The right ear of a life-size leopard figure must keep its cupped shape under glued-on fur, even when visitors touch it. Its root lies on a curved foam head, 268 mm ahead of the neck axis, 98 mm right of the middle and 562 mm above the floor. From there it leans outward, back and up, in the proportion 70 : 62 : 44, and should stand out about 100 mm. It is glued to the foam, without screws. The maker needs 20 right ears a year and has no budget for a mould.

Foam this thin would flop and tear at the rim, so the ear is a stiff liner in PA12. Sintering it from powder needs no mould and no supports, which suits a cupped shape at 20 a year.

The outside is a row of ovals, up to 86 mm wide and 42 deep, narrowing to a rounded tip about 104 mm from the root. A second row of ovals, shifted toward the opening, hollows it out. From mid-height up that leaves a back of 10 to 12 mm, thick enough to take a pull, and side walls that thin toward the opening and end in an edge for the fur to wrap round.

The foot runs on into the head and is then cut off along the head's own surface. So it sits on the foam without a gap, the glue gets the whole foot, and the curved seat shows the fitter which way the ear turns.

The model, in FreeCAD:

```python
"""Right ear."""

import math
import FreeCAD as App
import Part
from FreeCAD import Vector

HEAD = [  # x and z of the crown, x and z of the throat, seven half widths from the crown down
    (-25, 694, -25, 372, 36, 66, 86, 93, 86, 66, 36),
    (-85, 669, -77, 378, 37, 68, 89, 96, 89, 68, 37),
    (-150, 654, -128, 378, 39, 72, 95, 102, 94, 70, 38),
    (-220, 640, -170, 372, 40, 77, 106, 117, 107, 79, 42),
    (-288, 620, -205, 362, 40, 78, 110, 123, 112, 82, 44),
    (-345, 589, -238, 350, 37, 72, 101, 116, 109, 81, 44),
    (-389, 546, -265, 340, 38, 74, 89, 104, 102, 78, 44),
    (-411, 500, -288, 332, 26, 50, 68, 88, 90, 72, 44),
    (-422, 452, -310, 326, 21, 33, 52, 68, 73, 63, 42),
    (-432, 408, -332, 318, 20, 32, 47, 60, 64, 58, 40),
    (-440, 374, -352, 311, 19, 31, 45, 56, 60, 55, 39),
    (-436, 352, -374, 312, 15, 26, 36, 44, 46, 42, 29),
    (-420, 337, -397, 322, 6, 10, 13, 15, 15, 13, 8),
]
FACE = [  # swellings and hollows: x, z, half length, half breadth, slant, height
    (-376, 518, 36, 17, 25, 8),  # brow
    (-366, 488, 34, 13, 5, -9),  # eye socket
    (-398, 435, 48, 12, 82, -10),  # furrow beside the bridge
    (-330, 452, 52, 26, 25, 8),  # cheekbone
    (-392, 360, 30, 27, 0, 7),  # whisker pad
    (-345, 392, 34, 18, -40, -5),  # behind the muzzle
    (-305, 535, 34, 20, 30, -5),  # temple
    (-205, 470, 85, 22, 80, -7),  # behind the jowl
]
EAR = [(-38, 16, 8), (-20, 30, 16), (5, 39, 21), (40, 43, 21), (72, 38, 17), (94, 24, 10), (104, 6, 3)]  # x from the root, half width, half depth
EAR_HOLLOW = [(-6, 5, 4, 23), (12, 22, 15, 17), (42, 34, 22, 13), (70, 29, 18, 11), (88, 16, 10, 9), (96, 4, 3, 7)]  # the same, and how far it lies toward the opening
EAR_ROOT, EAR_TIP, EAR_BACK = Vector(-268, -98, 562), Vector(-206, -168, 606), Vector(0.7, 0.35, 0.55)


def eased(rows, count):
    """So many rows at even steps, on a smooth spline through the given ones."""
    steps = [math.dist(a, b) ** 0.75 for a, b in zip(rows, rows[1:])]
    rates = [[(v - u) / h for u, v in zip(a, b)] for a, b, h in zip(rows, rows[1:], steps)]
    slopes = [rates[0], *rates]
    for _ in range(30):
        inner = [[(3 * (p * k + q * h) - k * before - h * after) / (2 * (h + k)) for p, q, before, after in zip(a, b, u, v)]
                 for a, b, h, k, u, v in zip(rates, rates[1:], steps, steps[1:], slopes, slopes[2:])]
        slopes = [[(3 * p - q) / 2 for p, q in zip(rates[0], inner[0])], *inner, [(3 * p - q) / 2 for p, q in zip(rates[-1], inner[-1])]]
    out = []
    for i in range(count):
        s, k = i * sum(steps) / (count - 1), 0
        while k < len(steps) - 1 and s > steps[k]:
            s, k = s - steps[k], k + 1
        t, h = s / steps[k], steps[k]
        out.append([(1 + 2 * t) * (1 - t) ** 2 * a + t * (1 - t) ** 2 * h * p + t * t * (3 - 2 * t) * b + t * t * (t - 1) * h * q
                    for a, b, p, q in zip(rows[k], rows[k + 1], slopes[k], slopes[k + 1])])
    return out


def spline(points, ways):
    """A cubic spline through the points at parameters 0, 1, 2..., with the given end derivatives."""
    count = len(points)
    slopes = [ways[0], *[Vector(0, 0, 0) for _ in points[2:]], ways[1]]
    for _ in range(40):
        for k in range(1, count - 1):
            slopes[k] = ((points[k + 1] - points[k - 1]) * 3 - slopes[k - 1] - slopes[k + 1]) * (1 / 4)
    inner = [points[k] * 2 - points[k + 1] + (slopes[k] * 2 + slopes[k + 1]) * (1 / 3) for k in range(1, count - 1)]
    poles = [points[0], points[0] + ways[0] * (1 / 3), *inner, points[-1] - ways[1] * (1 / 3), points[-1]]
    curve = Part.BSplineCurve()
    curve.buildFromPolesMultsKnots(poles, [4, *[1] * (count - 2), 4], [float(k) for k in range(count)], False, 3)
    return curve


def half_section(row, side):
    """From a to b in the plane at y = 0, swelling to that side by the row's half widths."""
    xa, za, xb, zb, *widths = row
    a, b, out, step = Vector(xa, 0, za), Vector(xb, 0, zb), Vector(0, side, 0), math.pi / (len(widths) + 1)
    points = [a + (b - a) * ((1 - math.cos(k * step)) / 2) + out * w for k, w in enumerate((0, *widths, 0))]
    ways = [out * (w * step / math.sin(step)) for w in (widths[0], -widths[-1])]
    return spline(points, ways)


def loft(wires):
    return Part.makeLoft(wires, True, False, False, 8)


def half_body(rows, side):
    wires = []
    for row in rows:
        curve = half_section(row, side)
        wires.append(Part.Wire([curve.toShape(), Part.LineSegment(curve.EndPoint, curve.StartPoint).toShape()]))
    return loft(wires)


def sculpted(row, count):
    """A row of the head with more half widths, raised and sunk by the features of the face."""
    curve, widths = half_section(row, 1), []
    for k in range(1, count):
        at = curve.value(k / count * (len(row) - 3))
        offsets = [(App.Rotation(Vector(0, 0, 1), -slant).multVec(Vector(at.x - x, at.z - z, 0)), length, breadth, height)
                   for x, z, length, breadth, slant, height in FACE]
        widths.append(at.y + min(at.y / 50, 1) * sum(height * math.exp(-(p.x / length) ** 2 - (p.y / breadth) ** 2) for p, length, breadth, height in offsets))
    return (*row[:4], *widths)


def head_skin():
    return half_body([sculpted(row, 18) for row in eased(HEAD, 36)], -1)


def make_left_ear():
    """A printed liner under the fur"""
    along = (EAR_TIP - EAR_ROOT).normalize()
    back = along.cross(EAR_BACK).cross(along).normalize()
    across = along.cross(back)
    solids = []
    for rows in ([(*row, 0) for row in EAR], EAR_HOLLOW):
        wires = []
        for x, width, depth, out in eased(rows, 14):
            centre = EAR_ROOT + along * x - back * out
            ellipse = Part.Ellipse(centre + across * width, centre - back * depth, centre)
            wires.append(Part.Wire([ellipse.toShape()]))
        solids.append(loft(wires))
    outside, hollow = solids
    return outside.cut(hollow).cut(head_skin())


result = make_left_ear().mirror(Vector(0, 0, 0), Vector(0, 1, 0))
Part.show(result)
```
